- First reduction wheel behind a small motor, 6.5 to 1.
- Carried on a bronze pinion's spigot, straight-knurled to 6.06 mm. The shoulder at the spigot's foot is the datum.
- Motor pinion: steel, module 0.3, 12 teeth, 20 degrees, shift +0.4, centre distance 13.5 mm. Its teeth reach from 1 mm before the shoulder to 4 mm past it.
- A screw head stands 3.7 mm past the shoulder, within the wheel's circle.
- A fixed boss stands 12.3 mm from the axis.
- Worst torque 0.24 N m for two seconds; about 1,230 rpm, the fastest mesh in the drive.
- Grease lubrication, closed housing.
- Make 4,000 a year.

Ninety teeth of module 0.3 span the 13.5 mm centre distance, so the wheel has 78. A shift of −0.4 balances the pinion's. Its tips are 23.76 mm across and pass the boss with 0.4 mm to spare.

The load is light: 0.24 N m / 11.7 mm = 20.5 N. Over a 3 mm face that is about 80 MPa at the root with a form factor of 3.5. Brass takes this, runs well against a steel pinion, and is turned, reamed and hobbed without heat treatment or grinding.

It is also soft enough for the spigot's knurl to cut into the 6 mm bore, which carries the torque without a key. A countersink starts the bore over the knurl. With its 3 mm width the wheel stays 0.7 mm clear of the screw head, so it is a plain disc without a hub.

The part in CadQuery (millimetres):

```python
"""First wheel. Its countersunk face, at z = 3, goes on first and rests against the spigot's shoulder; z = 0 is the far face."""

import math
import cadquery as cq

LEAD_IN = 0.3
PRESSURE_ANGLE, SHIFT, THINNING, LEAST_THINNING = 20, -0.4, 0.08, 0.04
MODULE, TEETH, WIDTH, BORE = 0.3, 78, 3, 6


def polar(radius, angle):
    return radius * math.cos(angle), radius * math.sin(angle)


def tooth_outline():
    """Involute teeth, thinned for backlash, with one tooth on +X."""
    pressure = math.radians(PRESSURE_ANGLE)
    pitch_r, tip_r = MODULE * TEETH / 2, MODULE * (TEETH + 2 + 2 * SHIFT) / 2
    base_r, root_r = pitch_r * math.cos(pressure), tip_r - 2.25 * MODULE
    thinning = max(THINNING * MODULE, LEAST_THINNING)
    thickness = MODULE * (math.pi / 2 + 2 * SHIFT * math.tan(pressure)) - thinning

    def half_angle(radius):
        roll = math.acos(min(base_r / radius, 1))
        return thickness / (2 * pitch_r) + math.tan(pressure) - pressure - math.tan(roll) + roll

    radii = [root_r + (tip_r - root_r) * step / 6 for step in range(7)]
    pitch = 2 * math.pi / TEETH
    outline = cq.Workplane("XY")
    for tooth in range(TEETH):
        rising = [polar(r, tooth * pitch - half_angle(r)) for r in radii]
        falling = [polar(r, tooth * pitch + half_angle(r)) for r in reversed(radii)]
        outline = (
            outline.spline(rising)
            .lineTo(*falling[0])
            .spline(falling)
            .lineTo(*polar(root_r, (tooth + 1) * pitch - half_angle(root_r)))
        )
    return outline.close()


result = (
    tooth_outline()
    .extrude(WIDTH)
    .faces(">Z")
    .workplane(origin=(0, 0, WIDTH))
    .cskHole(BORE, BORE + 2 * LEAD_IN, 90)
)
```
